House a small frameless motor inside a robot wrist, measuring rearwards from the face that meets the motor's front plate, whose Ø53.96 pilot enters by 1.5 mm. The stator is Ø53.94 and spans 6.5 to 23.5 mm, with windings 3.5 mm longer at each end; a 20 × 27 × 4 mm bearing starts at 28 mm with a 40 N wave spring in 1.5 mm behind it, and at 34.5 mm a brake mounts on three M2.5 screws at radius 18.5 mm (90°, 210°, 330°) and an encoder on four M2.5 studs at radius 24.5 mm (from 45°), with the motor leads leaving at radius 23.5 mm, 155°. The wrist casting has an Ø80 bore to a shoulder at 3 mm, then Ø61; eight M3 screws on a 74 mm circle (from 22.5°) and a 2 mm dowel at 90° pass through, two M3 plate screws enter at radius 35.5 mm (0°, 180°), the gear must be free to centre the motor, the clamped stack passes up to 54 N m, and 1,500 are made yearly.

The stator and rear bearing must share an axis, so both seats are bored in one turned piece. 6061-T6 also carries the winding's heat to the casting.

The can is Ø60 with a 3 mm wall round the Ø54 stator bore. A 0.8 mm step stops the stator at 23.5 mm, and bonding holds it. The can clears the Ø61 casting bore by 0.5 mm. The flange is Ø79.7 in an Ø80 bore. The 0.15 mm left all round keeps it from holding the motor off centre while the gear centres it; then the M3 screws clamp it.

The rear wall is 6.5 mm thick. That gives full threads for the brake screws and encoder studs, and depth for the Ø27 bearing pocket. The pocket is 5.5 mm deep: 4 mm of bearing and 1.5 mm of spring. A 1 mm lip behind it takes the spring's 40 N. An Ø4 hole with a countersunk edge lets the leads out.

The part in build123d (millimetres):

```python
"""Wrist motor housing. Z points rearwards, and the face that meets the front plate lies at z = -32.5; angles run from +X towards +Y."""

import math
from types import SimpleNamespace as Sizes
from build123d import *

PITCH = {2: 0.4, 2.5: 0.45, 3: 0.5, 4: 0.7, 6: 1, 8: 1, 20: 1.5, 120: 1}
CLEARANCE = {2.5: 2.9, 3: 3.4, 4: 4.5, 6: 6.6, 8: 9}
FREE = 0.3
LEAD_IN = 0.5
BAND_RIM = 1
RUNNING_GAP = 0.8
BOARD = 1.6
LARGE_JOINT = Sizes(outside=128, band=13, d=108, depth=11, bore=96, shoulder=7.5, screw=4, length=14, count=12, row=5.5, pin=3, pin_length=10, pin_r=58.5)
WRIST_JOINT = Sizes(outside=94, band=10, d=80, depth=8.5, bore=70, shoulder=6, screw=3, length=10, count=8, row=4.5, pin=2, pin_length=8, pin_r=43)
LARGE = Sizes(
    name="Large", joint=LARGE_JOINT, r=64, wall=4, out=100, branch=65, top=67, dome=35,
    seam=[(32, 32), (40.5, 44), (44, 57), (45.5, 75)], seam_lean=0.08, seam_blend=25,
    cap_screw=3, cap_r=52, cap_angles=(90, 180, 270), cap_pillar=70,
    land=112, seal=(120, 5), inner_seal=(26, 34), web=7, web_pocket=93,
    gear=25, gear_d=110, race_circle=102, race_split=90, race_wide=17, spline_d=85, spline_circle=77, spline_z=-80, spline_wide=10,
    cup_d=63, brim=3, gear_screw=4, gear_count=12, race_screw=35, spline_screw=25, gear_pin=(3, 20), gear_pin_angle=60, cam_pocket=40, clip=(27.6, 1.5, 3.4),
    plate=3, plate_screw=6, flange=4, collar=11, can_d=91, stator_d=85, stator_bore=54, stack=24, winding=4, rotor_bore=34,
    bearings=("6806", "6806"), journal=30, bearing_d=42, rear_d=42, rear_wide=7, preload=140, waves=5, spring_thick=0.5, shaft_seal=(40, 5), shaft_bore=25, nose_bore=23, tube_d=22, tube_bore=20,
    brake_d=70, brake_high=16, brake_r=30, brake_screw=20, small_screw=3,
    pillar_r=39, pillars=(22, 8), code_d=(54, 42), code_bearing=32, lead_r=38.5, lead_hole=5.5, board_d=94, board_flat=40,
    power_d=2, bus_d=3, motor_d=2, lanes=dict(bus=-3, minus=0.6, plus=3.4), grommet=13, post_r=39, tie_z=17, motor_plug="MR30", motor_drop=(-42, 14), brake_rise=49, head_socket=(-10, 38),
    sockets=dict(tube_power=(0, 28), branch_power=(25, -11), tube_bus=(0, -22), branch_bus=(24, 9), motor=(-35, 0), brake=(-11.5, -35), code=(-10, 42)),
    grams=dict(stator=400, rotor=130, brake=330), motor=1.8, rpm=3100, brake=2.5, rated=140, peak=204)
WRIST = Sizes(
    name="Wrist", joint=WRIST_JOINT, r=47, wall=3, out=75, branch=57, top=62, dome=38,
    seam=[(22, 22), (32, 34), (39.5, 47), (49, 68)], seam_lean=0.42, seam_blend=15,
    cap_screw=2.5, cap_r=33, cap_angles=(0, 180), cap_pillar=60,
    land=82, seal=(88, 4), inner_seal=(16, 22), web=5, web_pocket=None,
    gear=17, gear_d=80, race_circle=74, race_split=64, race_wide=16, spline_d=60, spline_circle=54, spline_z=-61.5, spline_wide=6.5,
    cup_d=43, brim=2.5, gear_screw=3, gear_count=8, race_screw=30, spline_screw=20, gear_pin=(2, 16), gear_pin_angle=90, cam_pocket=28, clip=(18, 1.2, 2.5),
    plate=2.5, plate_screw=5, flange=3, collar=8, can_d=60, stator_d=54, stator_bore=33, stack=17, winding=3.5, rotor_bore=24,
    bearings=("6804", "6704"), journal=20, bearing_d=32, rear_d=27, rear_wide=4, preload=40, waves=3, spring_thick=0.4, shaft_seal=(28, 4), shaft_bore=15, nose_bore=13, tube_d=12, tube_bore=10,
    brake_d=42, brake_high=12, brake_r=18.5, brake_screw=16, small_screw=2.5,
    pillar_r=24.5, pillars=(17, 8), code_d=(38, 28), code_bearing=21, lead_r=23.5, lead_hole=4, board_d=76, board_flat=29.5,
    power_d=1.6, bus_d=2.5, motor_d=1.3, lanes=dict(bus=-2.3, minus=0.5, plus=2.8), grommet=10, post_r=33, tie_z=10, motor_plug="Micro-Fit", motor_drop=(-31, 11), brake_rise=39.2, head_socket=(0, 24.5),
    sockets=dict(tube_power=(0, 21), branch_power=(12.5, -6.5), tube_bus=(0, -19), branch_bus=(20.5, 6), motor=(-24.5, 0), brake=(-8.5, -27), code=(0, 34)),
    grams=dict(stator=135, rotor=45, brake=60), motor=0.5, rpm=3100, brake=0.5, rated=34, peak=54)
BEARING_WIDE = 7
PILOT = 1.5
LEAD_ANGLE = 155
SPRING_GAP = 1.5
LAND_OVER = 1.7
INNER_SEAL_DEEP = 3
HUB_BACK = 5
PLATE_SCREW_ANGLES = (0, 180)
CODE_WIDE = 3
HEAD_WIDE = 4
RIDE = 0.3
BRIDGE_RISE = 3
for s in (LARGE, WRIST):  # the stack of each module, from its output to its board
    s.front_z = -s.out + s.joint.band + BAND_RIM + RUNNING_GAP
    s.land_z = s.front_z + s.seal[1] + LAND_OVER
    s.waist_z = s.front_z + s.seal[1] + 2.5
    s.nose_z = s.spline_z - INNER_SEAL_DEEP + RUNNING_GAP
    s.clip_z = s.spline_z + 1 + HUB_BACK
    s.inner_z = s.spline_z + s.spline_wide
    s.outer_z = s.inner_z + PILOT
    s.brim_z = s.outer_z + s.race_wide
    s.plate_z = s.brim_z + s.brim
    s.flange_z = s.plate_z + s.plate
    s.seat_z = s.flange_z + s.flange
    s.collar_z = s.seat_z + s.collar
    s.front_bearing_z = s.flange_z + PILOT - BEARING_WIDE
    s.stack_z = s.flange_z + PILOT + 1.5 + s.winding
    s.rear_bearing_z = s.stack_z + s.stack + s.winding + 1
    s.spring_z = s.rear_bearing_z + s.rear_wide + SPRING_GAP
    s.rear_z = s.spring_z + 1
    s.head_z = s.rear_z + s.pillars[0]
    s.code_z = s.head_z - 1 - CODE_WIDE
    s.output_code_z = s.code_z + CODE_WIDE + HEAD_WIDE + 2 * RIDE
    s.board_z = s.head_z + BOARD + s.pillars[1]
    s.tube_end = s.board_z + BOARD + 1
    s.bridge_z = s.board_z + BOARD + BRIDGE_RISE
    s.boss_z = s.collar_z + s.cap_pillar
    s.drop_x = s.post_r + s.small_screw / 2 + 1 + s.bus_d / 2
Z = Vector(0, 0, 1)


def turned(profile):
    """A half section revolved about Z. A corner is (r, z), or (r, z, k): k rounds it, -k chamfers it."""
    with BuildPart() as part:
        with BuildSketch(Plane.XZ) as half:
            Polygon(*[corner[:2] for corner in profile], align=None)
            for r, z, k in (corner for corner in profile if len(corner) == 3):
                (fillet if k > 0 else chamfer)(half.vertices().sort_by_distance((r, z, 0))[0], abs(k))
        revolve(axis=Axis.Z)
    return part.part


def polar(r, angle, z=0):
    return Vector(r * math.cos(math.radians(angle)), r * math.sin(math.radians(angle)), z)


def spaced(count, start=0.5):
    return [360 / count * (k + start) for k in range(count)]


def axial(r, angles, z, facing=1):
    """Places on a bolt circle; the Z of each points out of the face."""
    return [Location(Plane(polar(r, a, z), x_dir=polar(1, a), z_dir=Z * facing)) for a in angles]


def holes(kind, places, d, depth, through=False, sink=0, flat=False, lead=3):
    """A set of like holes. kind: drill, tap, ream or spot (a spot face); sink: the countersink's diameter; flat: drilled to a flat bottom; lead: pitches drilled beyond the thread."""
    core = {"tap": d - PITCH.get(d, 0), "ream": d - 0.1}.get(kind, d)
    drilled = depth + (0 if through else {"tap": lead * PITCH.get(d, 0), "ream": 0.7}.get(kind, 0))
    return Sizes(kind=kind, places=places, d=d, depth=depth, through=through, sink=sink, flat=flat, core=core, drilled=drilled)


def sink_holes(sets):
    """Cuts sets of holes into the part that is being built."""
    for h in sets:
        mouth = [(h.sink / 2 + 0.1, 0.1), (h.d / 2, (h.d - h.sink) / 2)] if h.sink else [(h.d / 2, 0.1)]
        core = [(h.core / 2, -h.depth), (h.core / 2, -h.drilled)] if h.drilled > h.depth else []
        with Locations(*h.places):
            add(turned([(0, 0.1), *mouth, (h.d / 2, -h.depth), *core, (0, -h.drilled)]), mode=Mode.SUBTRACT)


def stack_holes(s, z, thick):
    """Through each ring of the gear's fixed side go the race screws, and the dowel that clocks the rings in the housing."""
    return [holes("drill", axial(s.race_circle / 2, spaced(s.gear_count), z, -1), CLEARANCE[s.gear_screw], thick, through=True),
            holes("drill", axial(s.race_circle / 2, [s.gear_pin_angle], z, -1), s.gear_pin[0] + 0.2, thick, through=True)]


def plate_screw_places(s, z):
    """Two countersunk screws keep the motor shut against its wave spring until the race screws clamp it."""
    return axial(s.race_circle / 2 - 1.5, PLATE_SCREW_ANGLES, z, -1)


def motor_housing_profile(s):
    outside, stop, seat = (s.gear_d - FREE) / 2, s.stack_z + s.stack, s.rear_d / 2
    return [(s.stator_d / 2, s.flange_z, -0.3), (outside, s.flange_z), (outside, s.seat_z, -LEAD_IN), (s.can_d / 2, s.seat_z), (s.can_d / 2, s.rear_z, -LEAD_IN), (seat - 2.5, s.rear_z),
            (seat - 2.5, s.spring_z), (seat, s.spring_z), (seat, s.rear_bearing_z, -0.3), (s.stator_d / 2 - 0.8, s.rear_bearing_z), (s.stator_d / 2 - 0.8, stop), (s.stator_d / 2, stop)]


def brake_angles():
    return spaced(3, 0.75)


def pillar_angles(s):
    """Four pillars carry encoder and board. The branch's leads are tied to a fifth, or to the cap's pillar where one stands there."""
    return spaced(4) + ([] if 0 in s.cap_angles else [0])


def motor_housing_holes(s):
    wall = s.rear_z - s.rear_bearing_z
    return dict(front=[*stack_holes(s, s.flange_z, s.flange), holes("tap", plate_screw_places(s, s.flange_z), 3, s.flange, through=True)],
                rear=[holes("tap", axial(s.brake_r, brake_angles(), s.rear_z) + axial(s.pillar_r, pillar_angles(s), s.rear_z), s.small_screw, wall, through=True),
                      holes("drill", axial(s.lead_r, [LEAD_ANGLE], s.rear_z), s.lead_hole, wall, through=True, sink=s.lead_hole + 0.8)])


s = WRIST

with BuildPart() as part:
    add(turned(motor_housing_profile(s)))
    sink_holes(sum(motor_housing_holes(s).values(), []))

result = part.part
```
